Near the foot of a robot's vertical arm, one piece has to carry the buffer that ends the upward stroke and trip the "arm up" switch. Datum: the arm's back face on its centre line (x 0, y 0, y rearward), 149 mm above the foot (z 0). The arm, 56 mm wide, offers clearance holes for M5 at z 10 and 30, a hole for a 6 mm dowel at z 20 and, for a second dowel at z 58, an upright slot that holds it only sideways. The buffer, with an M6 stud, stands upright at x −66.5, y −12, its base at z 15, and meets up to 540 N. An inductive switch, 8 mm across, which senses all metals at 2 mm, aluminium too, faces +x from x −54 at y 27; with the arm fully up it is at z 49, and it must stay made over the last 10 mm. 300 a year.

The buffer stands well to one side, so its blow tries to turn the piece on the arm: 540 N × 66.5 mm = 36 N m. Two dowels 38 mm apart take that with about 950 N each. The lower one also carries the 540 N itself, which makes 1.1 kN in all, and the two M5 only clamp.

I mill it in one piece from 6061. A pad 25 mm wide, 66 mm high and 13 mm thick lies on the arm's back. From it a web 28 mm high runs sideways behind the arm, then a boss 15 mm high turns forward under the buffer. At the pad's edge the web sees 540 × 54 / (13 × 28² / 6) = 17 N/mm² in bending, far below what 6061 stands.

The finger for the switch grows from the same web. Its face at x −53 leaves a 1 mm gap. It keeps the full 66 mm height, so it still covers the switch 13 mm below the top of the stroke. Inner corners have 8.5 mm radii for a stout cutter.

The part in CadQuery (millimetres):

```python
"""Stop arm. A pad on the arm's back, a web to the buffer's boss, and the finger that the arm-up switch sees."""

import cadquery as cq

DOWEL_D = 6
LEAD_IN = 0.4
GUIDE_HEIGHT = 28  # ISO 12090 size 15
RAIL_SEAT = 1
GUIDE_RISE = GUIDE_HEIGHT - RAIL_SEAT
SLIDE_T = 20
Y_PLATE_T = 23
Y_FACE = SLIDE_T + Y_PLATE_T
ARM_W = 56
ARM_X = Y_FACE + GUIDE_RISE + ARM_W / 2
Y_PLATE_MID = SLIDE_T + Y_PLATE_T / 2
STOP_T = 13
STOP_H = 66
STOP_PAD_W = 25
STOP_WEB_H = 28
STOP_R = 8.5
STOP_BOSS, STOP_BOSS_H, STOP_FINGER = (-77, -57, -22), 15, (-53, -45, 32)
STOP_HOLES = [(0, z) for z in (10, 30)]
STOP_DOWELS = [(0, z) for z in (20, 58)]
STOP_BUFFER = (Y_PLATE_MID - ARM_X, -12)


def slab(x0, x1, y0, y1, z0, z1):
    return cq.Workplane(origin=(x0, y0, z0)).box(x1 - x0, y1 - y0, z1 - z0, centered=False)


(left, right, front), (x0, x1, reach), pad = STOP_BOSS, STOP_FINGER, STOP_PAD_W / 2
plan = [(left, front), (right, front), (right, 0), (pad, 0), (pad, STOP_T), (x1, STOP_T), (x1, reach), (x0, reach), (x0, STOP_T), (left, STOP_T)]
inner_corners = cq.selectors.BoxSelector((right - 1, -1, 1), (x1 + 1, STOP_T + 1, STOP_H - 1))

stop = (
    cq.Workplane("XY")
    .polyline(plan)
    .close()
    .extrude(STOP_H)
    .edges("|Z and (<X or <Y or >Y)")
    .fillet(2)
    .edges(inner_corners)
    .fillet(STOP_R)
    .cut(slab(left - 1, -pad, front - 1, STOP_T + STOP_R, STOP_WEB_H, STOP_H + 1))
    .cut(slab(left - 1, x0, front - 1, reach + 1, STOP_BOSS_H, STOP_H + 1))
    .cut(slab(x0, 0, front - 1, 0, STOP_BOSS_H, STOP_H + 1))
)

stop = (
    stop.copyWorkplane(cq.Workplane("XZ"))
    .pushPoints(STOP_HOLES)
    .hole(5)
    .copyWorkplane(cq.Workplane("XZ"))
    .pushPoints(STOP_DOWELS)
    .cskHole(DOWEL_D, DOWEL_D + 2 * LEAD_IN, 90)
    .copyWorkplane(cq.Workplane("XY", origin=(0, 0, STOP_BOSS_H)))
    .pushPoints([STOP_BUFFER])
    .hole(6)
)

result = stop
```
